Two identical collars sit on top of each other at the upper end of a robot's Ø25 tool shaft. The lower one ends the downward stroke: it lands on a Ø40 urethane ring, and the drive presses on with up to 600 N. If the drive's brake ever fails, the pair must keep the shaft from dropping out.

Down from the shaft's top end, the pair may take 30 mm. On its way down it passes through a Ø47 opening in the robot's cover. At 13 mm the shaft has a groove with a round-wire snap ring of 2 mm wire, which stands 1 mm proud. The ring must not be able to spread out of its groove under load. The shaft is hard and has no flats or dimples here; ball tracks run out at its end.

Both collars come off by hand tool for service. Dry air. That makes 800 collars a year.

On a hard shaft without dimples, a clamping ring is the way to hold. The collar is turned from aluminium 6061-T6, slit 1.5 mm wide on one side, and drawn together by an M4 screw across the slit. The bore is 25.04 mm, so it closes after very little travel.

Friction isn't trusted with the blow. The lower collar pushes against the snap ring, and the ring sits in a recess in the underside of the upper one. The recess is Ø27.2 and 2.2 deep, against a ring of Ø27, so the ring can't spread.

Each collar is 14 mm high. Two make 28, with the joint between them just below the groove. Ø42 covers the urethane ring. The screw's head sinks into an 8 mm counterbore, which just breaks out at the collar's outside; between it and the bore only about 1 mm of metal is left. The head's outer corner stands 0.9 mm out past the Ø42, which still leaves 1.6 mm to the edge of the cover's opening.

CAD program (OpenSCAD, mm):

```openscad
// Top collar. z = 0 is its underside, with the recess; the upper collar's top, z = 14, is flush with the shaft's top end.

$fn = 96;
eps = 0.01;

PLAY = 0.04;  // between bore and shaft, on the diameter

QUILL_D = 25;
COLLAR_D = 42;
TOP_COLLAR_T = 14;
SLIT_W = 1.5;
CLAMP_Y = 16.5;
CLAMP_SEAT = 5;
CLAMP_SINK_D = 8;
CLAMP_HOLE_D = 4.5;  // ISO 273 medium hole
CLAMP_TAP_D = 4;
CLAMP_TAP_L = 15;
SNAP_WIRE = 2;  // DIN 7993 A 25, between the top collars: it takes the blow on the lower one
CHAMFER = 0.3;

COLLAR_R = COLLAR_D / 2;
COLLAR_BORE_R = (QUILL_D + PLAY) / 2;
// under the upper collar the ring cannot spread
SNAP_ROOM_R = QUILL_D / 2 + SNAP_WIRE / 2 + 0.1;
SNAP_ROOM_H = SNAP_WIRE + 0.2;

// A section of (r, z), with its outside corners chamfered.
TOP_COLLAR = [
    [SNAP_ROOM_R, CHAMFER],
    [SNAP_ROOM_R + CHAMFER, 0],
    [COLLAR_R - CHAMFER, 0],
    [COLLAR_R, CHAMFER],
    [COLLAR_R, TOP_COLLAR_T - CHAMFER],
    [COLLAR_R - CHAMFER, TOP_COLLAR_T],
    [COLLAR_BORE_R + CHAMFER, TOP_COLLAR_T],
    [COLLAR_BORE_R, TOP_COLLAR_T - CHAMFER],
    [COLLAR_BORE_R, SNAP_ROOM_H + CHAMFER],
    [COLLAR_BORE_R + CHAMFER, SNAP_ROOM_H],
    [SNAP_ROOM_R, SNAP_ROOM_H]
];

// A hole along X, from x0 to x1, on the clamp screw's axis.
module clamp_drill(d, x0, x1) {
    translate([x0, CLAMP_Y, TOP_COLLAR_T / 2])
        rotate([0, 90, 0])
            cylinder(d = d, h = x1 - x0);
}

difference() {
    rotate_extrude()
        polygon(TOP_COLLAR);

    // counterbore
    clamp_drill(CLAMP_SINK_D, CLAMP_SEAT, COLLAR_R);
    // screw hole
    clamp_drill(CLAMP_HOLE_D, 0, CLAMP_SEAT + eps);
    // clamp thread
    clamp_drill(CLAMP_TAP_D, -SLIT_W / 2 - CLAMP_TAP_L, 0);

    // slit
    translate([-SLIT_W / 2, COLLAR_D / 4, -eps])
        cube([SLIT_W, COLLAR_D / 2, TOP_COLLAR_T + 2 * eps]);
}
```
